Our twisty puzzle turns on a hidden core, split by a plane through its centre; this half holds the M3 lock nut (5.5 mm across flats, 4 mm high) for a screw that ends 7 mm past that plane, and pivots in a 9 mm bore, 3.2 mm deep, in the other half. Measured from the centre along the layers' axis, above and below alike, sliding pieces have feet from 6.1 to 11.7 mm, with toes between radii 8.3 and 13.7 mm that rise to 14.7 mm, and over them a hollow of 17.3 mm radius up to 17.8 mm, then a 45° cone. A band 11.8 mm thick plugs on from outside, its socket 18 mm deep and 34.2 mm wide with a 3 mm deep, 90° V groove in each side; the feet cross between halves, one foot 7 mm wide may be pulled outward with 90 N, the halves may part by 1.8 mm, and we need 100 a year.

The feet must slide round but never come out, so a lip hangs 3 mm down from the cap, outside the toes. It overlaps them by 2.7 mm and clears them by 0.3 mm. This undercut track would need support in filament printing, so the part is sintered from PA12 powder.

The 90 N pull acts about 1.65 mm below the root of the lip, which is 3 mm thick: 149 N mm / 10.5 mm³ is 14 MPa, about a third of the nylon's strength. The cap thickens as a cone from 2.5 mm at its rim to 9 mm at the post.

The spigot is 8.7 mm across and 3 mm long, so 1.2 mm stays in the bore when the halves part. The nut sits 2 mm from the slice face, and the screw comes 1 mm through it. Its pocket is 5.8 mm across flats, so it can't turn.

The tenon fills the socket with 0.1 mm a side for glue, and its tongues keep the band level. A 0.4 mm chamfer round the slice face leads the feet across.

The model, in CadQuery:

```python
"""Nut core. The left half of the spool: its spigot is the slice's bearing, and its pocket keeps the nut from turning."""

import math

import cadquery as cq

EDGE = 50
BAND = 12  # between the two layer cuts
GAP = 0.2  # between the flat faces that slide
FAR = 2 * EDGE  # well outside the solid
POST_R, CAP_R, LIP_W = 8, 17, 3
LIP_Z, CAP_Z, TOP_Z = 12, 15, 17.5
CROWN, CREST_Z = 13, 24  # the rise of the cap's cone, and where it is cut flat
LEAD_IN = 0.4
TENON_L = 18
TENON_W = 34
TONGUE = 3
SPIGOT_D, SPIGOT_L, SPIGOT_PLAY = 9, 3, 0.3
BORE_D = 3.4
POCKET_AF = 5.8
NUT_SEAT = 2
DECK = (BAND - GAP) / 2  # the face on which the wedges slide


def spool_section():
    """Post, conical cap and hooked lip, above and below the band."""
    hook = CAP_R - LIP_W
    crest_r = CAP_R * (1 - (CREST_Z - TOP_Z) / CROWN)
    upper = [(POST_R, CAP_Z), (hook, CAP_Z), (hook, LIP_Z), (CAP_R, LIP_Z),
             (CAP_R, TOP_Z), (crest_r, CREST_Z), (0, CREST_Z)]
    lower = [(r, -z) for r, z in reversed(upper)]
    return cq.Workplane("XZ").polyline(upper + lower).close()


def tenon_section():
    """A block as thick as the band, with a V tongue on each side."""
    side = TENON_W / 2
    right = [(side, DECK), (side, TONGUE), (side + TONGUE, 0), (side, -TONGUE), (side, -DECK)]
    left = [(-y, -z) for y, z in right]
    return cq.Workplane("YZ").polyline(right + left).close()


def core_half():
    return (
        spool_section()
        .revolve(360, (0, 0, 0), (0, 1, 0))
        .intersect(cq.Workplane("XY").box(FAR, FAR, FAR, centered=(False, True, True)))
        .union(tenon_section().extrude(TENON_L))
        .faces("<X")
        .edges()
        .chamfer(LEAD_IN)  # leads the feet from one half to the other
    )


spigot = cq.Workplane("YZ").circle((SPIGOT_D - SPIGOT_PLAY) / 2).extrude(-SPIGOT_L)
pocket = (
    cq.Workplane("YZ")
    .workplane(offset=NUT_SEAT)
    .polygon(6, POCKET_AF / math.cos(math.pi / 6))
    .extrude(TENON_L)
)
bore = cq.Workplane("YZ").circle(BORE_D / 2).extrude(FAR, both=True)

result = core_half().union(spigot).cut(pocket).cut(bore)
```
